Gear wanted for the elbow of a rover's camera arm: five a year, greased but in the open.

It drives a spur gear of module 1.25 with 56 teeth, 20° pressure angle and 8 mm face, at 60 mm centres. It sits on a 15 mm shaft with two flats 10 mm apart. Along the shaft, take the end of the 19 mm spacer behind it as zero. The mating gear runs from 1 to 9 mm, and the shaft ends at 8.7. An M6 screw with an 18 mm washer closes the stack.

The elbow sees 30 N m at peak, which is 21.4 N m at your gear, in both directions. Your gear turns back and forth through about 240°, so the same teeth do all the work. Weight at the elbow costs us payload.

Centres of 60 mm with 56 teeth leave 96 - 56 = 40 teeth, so the pitch circle is 50 mm. At 21.4 N m the tooth force is 21,400 / 25 = 856 N. Over 8 mm of face that is about 220 MPa at the tooth root, always on the same teeth, so I choose 42CrMo4, hobbed and then hardened.

It is 9 mm wide, from the spacer to the gear's far face. The washer therefore clamps the pinion and not the shaft, which ends 0.3 mm short.

The hole fits round the shaft's flats: 15.1 × 10.1 mm with 1.5 mm corner radii, broached while the steel is soft. The flats then carry the torque at about 120 MPa, and no key is needed. Six 8 mm holes on a 31 mm circle save weight. They leave about 4 mm of metal both to the shaft hole and to the tooth roots.

The model, in FreeCAD:

```python
"""Elbow pinion."""

import math
import FreeCAD as App
import Part
from FreeCAD import Vector

BEARING = {"6002": (15, 32, 9)}
ARM_BOX = {"face": 14, "washer": 1, "bearing": "6002", "flats": 10}
RING_L = 12
UPPER_Y = 38
ELBOW_SPUR = {"m": 1.25, "pinion": 40, "face": 8, "backlash": 0.1}
FORE_Y = 22
FORE_T = 5


def polar(r, degrees):
    return Vector(r * math.cos(math.radians(degrees)), r * math.sin(math.radians(degrees)), 0)


def circle_of(d, count):
    return [polar(d / 2, 360 * k / count) for k in range(count)]


def involute(m, teeth, backlash):
    """A 20 degree gear's outline, with a tooth on +x."""
    pitch, pressure = m * teeth / 2, math.radians(20)
    base, tip, root, step = pitch * math.cos(pressure), pitch + m, pitch - 1.25 * m, 360 / teeth

    def roll(angle):
        return math.tan(angle) - angle

    def half(r):
        return math.degrees(math.pi / 2 / teeth - backlash / 2 / pitch + roll(pressure) - roll(math.acos(min(base / r, 1))))

    low = root + 0.45 * m
    middle = (low + tip) / 2
    foot = min(half(low) + math.degrees(0.3 * m / root), step / 2 - 0.2)
    fillet = (root + 0.15 * m, 0.7 * half(low) + 0.3 * foot)
    edges = []
    for k in range(teeth):
        # each arc as three (radius, angle) points, counterclockwise around the tooth
        for arc in (
            [(root, -foot), (fillet[0], -fillet[1]), (low, -half(low))],
            [(low, -half(low)), (middle, -half(middle)), (tip, -half(tip))],
            [(tip, -half(tip)), (tip, 0), (tip, half(tip))],
            [(tip, half(tip)), (middle, half(middle)), (low, half(low))],
            [(low, half(low)), fillet, (root, foot)],
            [(root, foot), (root, step / 2), (root, step - foot)],
        ):
            edges.append(Part.Arc(*[polar(r, k * step + angle) for r, angle in arc]).toShape())
    return Part.Face(Part.Wire(edges))


ARM_STACK = ARM_BOX["face"] / 2 + ARM_BOX["washer"] + BEARING[ARM_BOX["bearing"]][2]  # the outer faces of the wheel's bearings
ARM_SPACER_L = UPPER_Y - ARM_STACK - RING_L
PINION_SEAT = FORE_Y + FORE_T + ELBOW_SPUR["face"] - ARM_STACK - ARM_SPACER_L
PINION_HOLE = (BEARING[ARM_BOX["bearing"]][0] + 0.1, ARM_BOX["flats"] + 0.1, 1.5)  # length, width and corner radius: broached before it is hardened

wide = PINION_SEAT
gear = involute(ELBOW_SPUR["m"], ELBOW_SPUR["pinion"], ELBOW_SPUR["backlash"]).extrude(Vector(0, 0, wide))

length, width, radius = PINION_HOLE
bore = Part.makeBox(length, width, wide, Vector(-length / 2, -width / 2, 0))
bore = bore.makeFillet(radius, [e for e in bore.Edges if abs(e.CenterOfMass.z - wide / 2) < 1e-6])

holes = [Part.makeCylinder(8 / 2, wide, point) for point in circle_of(31, 6)]

result = gear.cut([bore] + holes)
Part.show(result)
```
